We need the right-hand end wall of a bench instrument's case, 500 a year. It closes the side of a one-piece 1.2 mm steel cover for good, and liquid running over the top must find no open seam.

Heights are from the bench, distances forward from the rear wall's inner face. The cover's inside runs flat at 87.7 mm high to a bend 138.5 mm forward, then falls at 28 degrees into a nose of 11.8 mm inner radius, centred 238.8 forward and 21 high. It returns along a lip whose inner face is 9.2 high. Your outer face is flush with the cover's side edge.

The floor's upturned edge stands 2 mm inside that face, up to 16.8 high. The rear wall comes off for service: its M3 screws enter from behind, 8.7 mm in from your outer face, at 25 and 75 high.

The wall has to join a 1.2 mm steel cover without a gap, so I make it from the same 1.2 mm DC01 and weld it in. Its outline follows the inside of the cover, including the 11.8 mm nose. With the outer faces flush, the seam is an outside corner that can be TIG welded from outside and dressed before powder coating.

The thickness also suits the floor's upturned edge: of the 2 mm there, 0.8 stays free.

At the rear I turn in a flange, 15 mm wide and as tall as the cheek, with its back on the rear wall's inner face. Two 4.2 mm holes at 25 and 75 mm high take M3 clinch nuts, because 1.2 mm sheet is too thin for a thread that is undone in service. The bend's inner radius is 1.2 mm. Laser cutting and one bend need no special tool.

CAD program (CadQuery, mm):

```python
"""Right cheek. Closes the cover's side against spills.
z = 0 is the bench and x = 0 the middle of the case; y runs to the rear, with the rear wall's inner face at y = 124.8"""

from math import cos, radians, tan
import cadquery as cq

WIDTH = 279.4
SHEET = 1.2
BEND_R = 1.2
DECK_Z, DECK_FRONT, DECK_REAR = 88.9, -14, 126
SLOPE, NOSE_Y, NOSE_R = 28, -114, 13
NOSE_Z = DECK_Z - (DECK_FRONT - NOSE_Y) * tan(radians(SLOPE)) - NOSE_R / cos(radians(SLOPE))
FLOOR_Z = NOSE_Z - NOSE_R
CHEEK_FLANGE = 15
CASE_SCREW_X = 131
CASE_SCREW_ZS = (25, 75)
CLINCH_3 = 4.2
WALL_IN = DECK_REAR - SHEET

NOSE_POINT = (NOSE_Y - NOSE_R / tan(radians(SLOPE / 2)), FLOOR_Z)
CHEEK_LOW, CHEEK_TOP, CHEEK_REAR = FLOOR_Z + SHEET, DECK_Z - SHEET, WALL_IN - SHEET - BEND_R


def cheek_plate(x):
    """Up to its flange's bend, with its outer face at x; it follows the inside of the cover."""
    half = tan(radians(SLOPE / 2))
    return (
        cq.Workplane("YZ", origin=(x, 0, 0))
        .polyline([
            (CHEEK_REAR, CHEEK_LOW),
            (CHEEK_REAR, CHEEK_TOP),
            (DECK_FRONT + SHEET * half, CHEEK_TOP),
            (NOSE_POINT[0] + SHEET / half, CHEEK_LOW),
        ])
        .close()
        .extrude(-SHEET)
        .edges("|X").edges(">Z").edges("<Y").fillet(BEND_R)
        .edges("|X").edges("<Y").fillet(NOSE_R - SHEET)
    )


half = WIDTH / 2
bend_x = half - SHEET - BEND_R
flange = (
    cq.Workplane("XY", origin=(0, 0, CHEEK_LOW))
    .moveTo(half, CHEEK_REAR - 1)
    .lineTo(half, CHEEK_REAR)
    .tangentArcPoint((bend_x, WALL_IN), relative=False)
    .lineTo(half - CHEEK_FLANGE, WALL_IN)
    .lineTo(half - CHEEK_FLANGE, WALL_IN - SHEET)
    .lineTo(bend_x, WALL_IN - SHEET)
    .tangentArcPoint((half - SHEET, CHEEK_REAR), relative=False)
    .lineTo(half - SHEET, CHEEK_REAR - 1)
    .close()
    .extrude(CHEEK_TOP - CHEEK_LOW)
)
screw_holes = (
    cq.Workplane("XZ", origin=(0, WALL_IN, 0))
    .pushPoints([(CASE_SCREW_X, z) for z in CASE_SCREW_ZS])
    .circle(CLINCH_3 / 2)
    .extrude(SHEET)
)

result = cheek_plate(half).union(flange).cut(screw_holes)
```
